This plate lies behind the two jaws of a hand bolt cutter. With a front plate it ties the jaws' pivot bolts together while the cut tries to drive them apart.

Measure from its inner face and the line through the bolts:
- Bolt axes are 31.3 mm apart.
- Between the plates each jaw turns on an eccentric journal, 0.4 mm off its bolt's axis. With the nut slackened, the bolt is turned to set the cutting edges.
- Each bolt has an 11.4 mm journal that ends 4.0 mm beyond the inner face, then a 7.2 mm neck, then M8 thread from 6.6 to 16.6 mm.
- A spring washer (14.8 mm outside, 2 mm thick) and a 6.8 mm nut go on from behind. Tightened to 25 N m, they must lock the bolt but leave the jaws 0.2 mm of side play.
- The cutting edges begin 11.7 mm above the bolt line. Work must stop before it passes their lower end.
- Ends: no more than 29 mm from the middle.

Load: 21 kN at each bolt, outward. Outdoor use, oiled. We need 30,000 a year.

The nut has to clamp the bolt and not the jaws, so the plate needs a floor for the journal's end to sit on. Two 11.5 mm counterbores, 4 mm deep, take the journals. Their floors are 1.7 mm thick, with 8.4 mm holes for the thread.

The blank is punched from 6 mm 42CrMo4 strip. The inner face and both floors are then cut in one set-up from one zero, so the strip's thickness tolerance goes into the chips and not into the jaws' side play. The finished plate is 5.7 mm thick.

At 25 mm wide, the section through a counterbore is about 82 mm², so 21 kN gives a mean of 255 MPa. The journal bears at 21,000 / (4 × 11.4) = 460 MPa. Stress peaks at the holes are higher, so the plate is hardened to 46 HRC.

Its top edge is 12.5 mm above the bolts and stops the work 0.8 mm above the edges' lower end. The ends are curved and the corners rounded. It is tumbled, blackened and oiled.

CAD program (FreeCAD, mm):

```python
"""Rear plate. Its outer face lies on z = 0 and its inner face, the brief's datum, on z = 5.7; the bolt line is the X axis, with the edges toward +y."""

import math

import FreeCAD as App
import Part
from FreeCAD import Vector

PIVOT_X = 16
PLATE_L, PLATE_W, PLATE_END_R, PLATE_CORNER = 56, 25, 30, 2.5
REAR_T = 5.7  # what is left of the 6 mm strip once the inner face is cut
REAR_HOLE = 11.5
REAR_DEPTH = 4
FLOOR_HOLE = 8.4  # in its floor: ISO 273 fine for M8
ECCENTRIC, THROW = 0.4, 30  # when new it points outward and so many degrees toward the tip; turned toward the tip it closes the edges
OFFSET = Vector(
    ECCENTRIC * math.cos(math.radians(THROW)), ECCENTRIC * math.sin(math.radians(THROW)), 0
)  # from the right bolt to its jaw's pivot
BOLT_X = PIVOT_X - OFFSET.x
thickness = REAR_T
hole = REAR_HOLE
depth = REAR_DEPTH

corner_x = PLATE_L / 2 - PLATE_END_R + math.sqrt(PLATE_END_R**2 - (PLATE_W / 2) ** 2)
corner_y = PLATE_W / 2

p1 = Vector(-corner_x, -corner_y, 0)
p2 = Vector(corner_x, -corner_y, 0)
p3 = Vector(corner_x, corner_y, 0)
p4 = Vector(-corner_x, corner_y, 0)
outline = Part.Wire(
    [
        Part.LineSegment(p1, p2).toShape(),
        Part.Arc(p2, Vector(PLATE_L / 2, 0, 0), p3).toShape(),
        Part.LineSegment(p3, p4).toShape(),
        Part.Arc(p4, Vector(-PLATE_L / 2, 0, 0), p1).toShape(),
    ]
)
plate = Part.Face(outline).extrude(Vector(0, 0, thickness))
corners = [e for e in plate.Edges if e.BoundBox.ZLength > thickness / 2]
plate = plate.makeFillet(PLATE_CORNER, corners)

cutters = []
for x in (-BOLT_X, BOLT_X):
    cutters.append(Part.makeCylinder(FLOOR_HOLE / 2, thickness + 2, Vector(x, 0, -1)))
    cutters.append(Part.makeCylinder(hole / 2, depth + 1, Vector(x, 0, thickness - depth)))

result = plate.cut(cutters)
Part.show(result)
```
